A pocket in a guitar's headstock gives access to the nut of the rod that straightens the neck. It needs a lid. Datum: middle of the headstock's face, where the face meets the nut that the strings cross.
1. The pocket is 8 mm wide and runs from the datum to 34 mm.
2. On both sides the face is cut away for the strings from 23 mm on: the strip that remains in the middle is 21 mm wide at 30 mm and 19.7 mm at its narrowest.
3. Strings pass over the lid, at the lowest 2.7 mm above the face. At 5 mm from the datum they cross 4.7 and 11.4 mm either side of the middle, 5 mm above the face.
4. The owner takes it off once or twice a year with a screwdriver.
5. The wood is maple. There is no load beyond handling.
6. It is in plain view; 300 a year.

Nothing loads this lid, so it is a flat piece of black ABS, routed from sheet with no tooling of its own. A laser would melt the edges and drive hydrogen cyanide out of the ABS. At 1.5 mm it is stiff enough to lie flat between its three screws and stays at least 1.2 mm below the lowest string. At 2 mm it would touch the strings on its way out.

The outline is what the strings let pass. It is 20 mm wide beside the nut and narrows to 12.6 mm at its end, 44 mm up the headstock, so it keeps between the cut-aways where the strip is narrow.

Three small pan-head screws hold it in 2.5 mm holes. Two sit 7.2 mm either side of the middle near the nut, with 2.1 mm of maple between screw and pocket, and one sits at 40 mm, beyond the pocket's end. At the underside, 1.2 mm of plastic remains beside the first two holes and 2.7 mm round the third. At the top, the 1 mm bevel along the lid's edge leaves only 0.2 mm beside the first two, and their screws' heads, 4.2 mm wide, overhang the bevel by 0.7 mm. That is enough for a lid that carries nothing. The neck's designer is asked to drill the pilots to match: 1.4 mm wide and 7 mm deep, the two near the nut at 7.2 mm from the middle.

The lid comes off with the strings at pitch, so the rod can be set without slackening them. The screws near the nut sit 2.5 mm from one string and 4.2 mm from the next, and a screwdriver with a 3 mm shank reaches them in between. At 10.7 mm a string would cross 0.7 mm from the middle of each, in the screwdriver's way.

With the screws out, the lid slides about 52 mm up the headstock, under the middle two strings, and lifts off between them. These strings part as they sink: each is 10 mm from the middle when 1.5 mm above the face, and 11.2 mm when 0.5 mm above it. The lid's sides have a 1 mm bevel, so at those heights they reach only 9 and 10 mm. The tighter place is the upper one: 1 mm sideways is 0.65 mm square to the sloping string, and less 0.33 mm for half the thicker string it leaves 0.3 mm. A string that sits a little further in gives way to a fingertip.

A lid 31 mm wide would be caught under four strings. Screws midway between two strings, at 8 mm, would need a lid nearly 22 mm wide, which would catch too.

CAD program (CadQuery, mm):

```python
"""Rod cover."""

import cadquery as cq

COVER_T, COVER_L, COVER_W, COVER_TIP = 1.5, 44, 20, 12.6
COVER_BEVEL = 1  # lets the lid slide out between the middle two strings
COVER_SCREWS = [(-7.2, 5), (7.2, 5), (0, 40)]  # all within a screwdriver's reach between the strings

cover = (
    cq.Workplane("XY")
    .polyline(
        [
            (COVER_W / 2, 0.5),
            (COVER_TIP / 2, COVER_L),
            (-COVER_TIP / 2, COVER_L),
            (-COVER_W / 2, 0.5),
        ]
    )
    .close()
    .extrude(COVER_T)
    .edges("|Z")
    .fillet(1.5)
    .faces(">Z")
    .edges()
    .chamfer(COVER_BEVEL)
    .faces(">Z")
    .workplane(origin=(0, 0, 0))
    .pushPoints(COVER_SCREWS)
    .hole(2.5)
)

result = cover
```
